- Rear half of the housing of a touch screen on a serving robot. Seen by guests behind the robot, wiped daily.
- Datum: middle of the housing's back face, z toward the user.
- Display panel: 235 x 143 mm, its back at z = 8, with M3 threads in it at (±104, ±58). Its USB-C socket faces backward at (66, 28).
- A front bezel, 256 x 160 mm with 12 mm corners, meets this part at z = 17 and is centred by a lip inside it.
- A steel bracket lies flat on the back, with M4 nuts at (±40, 21) and (±40, 33).
- The robot's head closes against the middle of the back, from y = -23 to y = 45, round the bracket and the socket. Its upper cover, held by eight screws from below, stands in line with the upper two M3 threads, about 40 mm behind the back.
- Users press the screen with up to 50 N.
- The panel must come out without taking the housing off the robot.
- One per robot, so 3,000 a year.

Guests look at this side, so it is a smooth white dish in ABS, 2.5 mm thick, matching the bezel's 256 x 160 mm at the seam. The sides draw in 4 degrees toward the back, which also frees it from the mould, and the rear edge is rounded by 8 mm.

The panel has to stand 8 mm off the back, and that space is used twice. Four screws to the bracket are driven from inside first, and their heads fit below the panel. Then the panel goes in on four bosses, 11 mm across, which rise 5.5 mm from the floor inside. Its M3 screws come from behind, sunk in wells 7 mm wide, so the panel can be taken out while the housing stays on its bracket. The head's upper cover has to come off first: it leaves only about 40 mm behind the upper two screws, too little for a screwdriver, and it hides the cable's plug. With the cover off, a short screwdriver reaches them.

The wells leave 2.5 mm under each screw head, the same as the wall, so the bosses don't sink the surface. A 22 x 16 mm opening lets the cable's plug reach the socket.

The model, in FreeCAD:

```python
"""Screen back."""

import FreeCAD as App
import Part
from FreeCAD import Vector
from math import radians, tan

SIDES = (-1, 1)  # left, right
CLEARANCE = {3: 3.4, 4: 4.5, 5: 5.5, 6: 6.6, 8: 9}  # ISO 273, medium
DRAFT = 2
SHELL = 2.5
SCREEN_W = 256
SCREEN_H = 160
SCREEN_R = 12
SCREEN_DEPTH = 17
SCREEN_SCREWS = [(s * 104, y) for s in SIDES for y in (-58, 58)]
NECK_SCREWS = [(s * 40, y) for s in SIDES for y in (21, 33)]
SCREEN_SOCKET = (66, 28)
PANEL_BACK = 8


def pegs(points, start, end, diameter, flare=DRAFT):
    """Drafted round pegs at points, of that diameter at height start and flaring toward height end."""
    radii = [diameter / 2, diameter / 2 + abs(end - start) * tan(radians(flare))]
    if end < start:
        radii.reverse()
    return [Part.makeCone(*radii, abs(end - start), Vector(x, y, min(start, end))) for x, y in points]


def rounded_rectangle(width, length, radius, z):
    """A wire with round corners, centred on the Z axis at height z."""
    x, y = width / 2 - radius, length / 2 - radius
    centres = [(x, y), (-x, y), (-x, -y), (x, -y)]
    arcs = [
        Part.makeCircle(radius, Vector(cx, cy, z), Vector(0, 0, 1), 90 * i, 90 * i + 90)
        for i, (cx, cy) in enumerate(centres)
    ]
    edges = []
    for i, arc in enumerate(arcs):
        following = arcs[(i + 1) % 4]
        edges += [arc, Part.makeLine(arc.Vertexes[-1].Point, following.Vertexes[0].Point)]
    return Part.Wire(edges)


def tapered_box(width, length, radius, start, end, flare):
    """A box with round corners, of that size at height start and flaring toward height end."""
    grow = abs(end - start) * tan(radians(flare))
    profiles = [
        rounded_rectangle(width + 2 * more, length + 2 * more, radius + more, z)
        for z, more in ((start, 0), (end, grow))
    ]
    return Part.makeLoft(profiles, True, True)


def screen_body(inset):
    body = tapered_box(SCREEN_W - 2 * inset, SCREEN_H - 2 * inset, SCREEN_R - inset, SCREEN_DEPTH, inset, -4)
    bottom = [e for e in body.Edges if e.CenterOfMass.z < inset + 0.01]
    return body.makeFillet(8 - inset, bottom)


back = screen_body(0).cut(screen_body(SHELL))
back = back.fuse(pegs(SCREEN_SCREWS, PANEL_BACK, 1, 11)).removeSplitter()
back = back.cut(pegs(SCREEN_SCREWS, PANEL_BACK - SHELL, -1, 7))

holes = [Part.makeCylinder(CLEARANCE[3] / 2, PANEL_BACK + 2, Vector(x, y, -1)) for x, y in SCREEN_SCREWS]
holes += [Part.makeCylinder(CLEARANCE[4] / 2, SHELL + 2, Vector(x, y, -1)) for x, y in NECK_SCREWS]
socket = Part.Face(rounded_rectangle(22, 16, 4, -1)).extrude(Vector(0, 0, SHELL + 2))
holes.append(socket.translated(Vector(*SCREEN_SOCKET, 0)))
back = back.cut(holes)

result = back
Part.show(result)
```
